- Needed: 40 a year, for the slide-on wing of a small drone. It spaces the wing's two plates and joins them to a guide runner and a plug unit.
- Datum: x outward from the drone's centre plane, y forward, z = 0 midway between the plates.
- Plates: inner faces at z = ±10, inner edge x = 51; inboard of x = 67 they end at y = 39. M3 through bolts at x = 58.5 and 75.5, y = 12.5 and 35.5.
- Runner: back 19.8 mm wide, at x = 53 on 0.3 mm of epoxy, ends at y = 38, M3 screws at y = 18 and 30, z = 0.
- Plug unit: rear face y = 54.6, 32 mm high in z, x = 50.4 to 63.1; M3 screws at x = 56.6, z = ±12.5. Its wires run back between the plates.
- Circuit board: underside z = 0, 2.2 mm tapping screws at x = 57.5 and 74.5, y = 2.
- Loads: 4.4 N m about y when the aircraft lands on the nearest leg; 96 N rearward in docking.

One piece ties plates, runner, plug and board together, so their positions don't add up through brackets. It has seats in three directions and a wire way through it, which sintered PA12 gives without tooling.

The body is a 20 mm high block, 31 mm long, with four clear holes for the plate bolts. Its inner face stands at x = 53.3 for the epoxy. The moment tips the runner about its own edge, 9.9 mm from the screws: 440 N, or 220 N for each M3 insert.

Ahead of the plates a neck grows to 33 mm in height to back the plug unit. It is a channel with a 1.5 mm web, open outward, and leads the wires into a 10 × 15 mm tunnel through the body. It meets the body in two strips of 9.8 × 2.5 mm; 96 N there is 2 MPa in direct compression.

Two lugs reach back at z = 0 to carry the board's end.

The model, in build123d:

```python
"""Front carriage. Its neck carries the plug, and leads the wires between the plates."""

from build123d import *

CORE_W = 100
FLANK = CORE_W / 2
RAIL_H = 6.5
RAIL_BASE = 2.3
RAIL_LIP = 1.2
WING_RUNNER = (102, (31, 43))
LIP_PLAY = 0.05
RUNNER_SINK = 2
STAND_OFF = 1
RUNNER_FOOT, RUNNER_HEAD = RUNNER_SINK + STAND_OFF - LIP_PLAY, RAIL_H - RAIL_BASE - RAIL_LIP - LIP_PLAY - 0.2
RUNNER_H = RUNNER_FOOT + RAIL_LIP + 2 * LIP_PLAY + RUNNER_HEAD
BEDDING_T = 0.3
SIDE_PORT_Y = 77
DSUB_FLANGE = (30.8, 12.5, 1)
DSUB_PITCH = 25
DSUB_Z = 6.6
DSUB_MATED = 6.4
HOLDER_L, HOLDER_W, HOLDER_Z = 14.6, 32, (0.4, 13.1)
PLUG_Y = -DSUB_MATED - DSUB_FLANGE[2]
DOCK_GAP = 0.4
BOARD_T = 1.6
PLATE_GAP = 20
PLATE_X = FLANK + STAND_OFF
CARRIAGE_Y, CARRIAGE_L, CARRIAGE_END_X, BOLT_X, BOLT_PITCH = (24, -50), 31, 80, (58.5, 75.5), 23
TUNNEL_X, TUNNEL_H = (62, 72), 15
WING_BOARD_HOLES = [(x, s * 15) for x in (-16.5, 0.5) for s in (1, -1)]
WING_BOARD_LUG = (6, 5.5)
WING_BOARD_AT = (74, sum(CARRIAGE_Y) / 2)
POD_W = 52
POD_IN = -POD_W / 2
CLEAR = {2: 2.4, 2.2: 2.7, 2.5: 2.9, 3: 3.4}
PILOT = {2.2: 1.7, 2: 1.6, 2.5: 2.05, 3: 2.5}
INSERT_L = {2: 3, 2.5: 4, 3: 5.7}
CUT = Mode.SUBTRACT
HANG = (Align.CENTER, Align.CENTER, Align.MAX)
UP = (0, 0, 1)
DOWN = (0, 0, -1)
FORE = (0, 1, 0)
RIGHT = (1, 0, 0)
LEFT = (-1, 0, 0)
SIDES, FAR = (1, -1), 200


def pm(width, middle=0):
    return middle - width / 2, middle + width / 2


def seat(x, y, z, way=UP):
    """A place on a face, with its z pointing out of the work."""
    return Location(Plane((x, y, z), z_dir=way))


def within(frame, seats):
    return [frame * s for s in seats]


def below(seats, depth):
    return [s * Pos(0, 0, -depth) for s in seats]


def across(y):
    return Plane.XZ.offset(-y)


def block(x, y, z, mode=Mode.ADD):
    with Locations(Pos(*(sum(r) / 2 for r in (x, y, z)))):
        Box(*(abs(r[1] - r[0]) for r in (x, y, z)), mode=mode)


def bosses(seats, d, depth, start=0, mode=Mode.ADD):
    with Locations(*below(seats, start)):
        Cylinder(d / 2, depth, align=HANG, mode=mode)


def bores(seats, d, depth, start=0):
    bosses(seats, d, depth, start, CUT)


def insert_holes(seats, size, start=0, room=1.5):
    bores(seats, size + 1, INSERT_L[size] + room, start)


SIDE_PORT = Location(Plane((FLANK, SIDE_PORT_Y, 0), DOWN, RIGHT))
LATCHED = Pos(0, -DOCK_GAP, 0)
SIDE_PLUG = SIDE_PORT * LATCHED
PLUG_SEATS = [seat(s * DSUB_PITCH / 2, -DSUB_MATED, DSUB_Z, FORE) for s in SIDES]
runner_seats = lambda size: [seat(0, s * y, RUNNER_H) for y in size[1] for s in SIDES]
RUNNER_GRIP, RUNNER_BED = RUNNER_H + BEDDING_T, RUNNER_SINK + BEDDING_T
WING_RUNNER_FRAME, POD_RUNNER_FRAME = (Location(Plane((x + RUNNER_SINK, y, 0), UP, LEFT)) for x, y in ((PLATE_X, WING_BOARD_AT[1]), (POD_IN, 0)))
WING_RUNNER_SEATS = within(WING_RUNNER_FRAME, runner_seats(WING_RUNNER))
WING_BOARD_SEATS = [seat(WING_BOARD_AT[0] + x, WING_BOARD_AT[1] + y, BOARD_T) for x, y in WING_BOARD_HOLES]
nearest = lambda seats, y: [s for s in seats if abs(s.position.Y - y) < CARRIAGE_L]
carriage_bolts = lambda y: [(x, y + s * BOLT_PITCH / 2) for x in BOLT_X for s in SIDES]


def carriage(y):
    """It spaces the plates, and carries one end of the runner and of the wing board"""
    board = nearest(WING_BOARD_SEATS, y)
    block((PLATE_X + RUNNER_BED, CARRIAGE_END_X), pm(CARRIAGE_L, y), pm(PLATE_GAP))
    with BuildSketch(across(y)) as tunnel:
        with Locations((sum(TUNNEL_X) / 2, 0)):
            RectangleRounded(TUNNEL_X[1] - TUNNEL_X[0], TUNNEL_H, 2)
    bosses(board, *WING_BOARD_LUG, BOARD_T)
    for at in board:
        block(pm(WING_BOARD_LUG[0], at.position.X), (at.position.Y, y), (-WING_BOARD_LUG[1], 0))
    extrude(tunnel.sketch, CARRIAGE_L / 2, both=True, mode=CUT)
    bores(board, PILOT[2.2], WING_BOARD_LUG[1], BOARD_T)
    bores([seat(*p, PLATE_GAP / 2) for p in carriage_bolts(y)], CLEAR[3], PLATE_GAP)
    insert_holes(nearest(WING_RUNNER_SEATS, y), 3, RUNNER_GRIP)


start, end, outer = CARRIAGE_Y[0] + CARRIAGE_L / 2, SIDE_PORT_Y - DOCK_GAP + PLUG_Y - HOLDER_L, FLANK + HOLDER_Z[1]
with BuildPart() as part:
    block((PLATE_X, outer), (start, end), pm(HOLDER_W + 1))
    fillet(part.edges().filter_by(Axis.Y), 1)
    carriage(CARRIAGE_Y[0])
    block((PLATE_X + 1.5, FAR), (start, end), pm(TUNNEL_H), CUT)
    insert_holes(within(SIDE_PLUG, PLUG_SEATS), 3, HOLDER_L + DSUB_FLANGE[2])

result = part.part
```
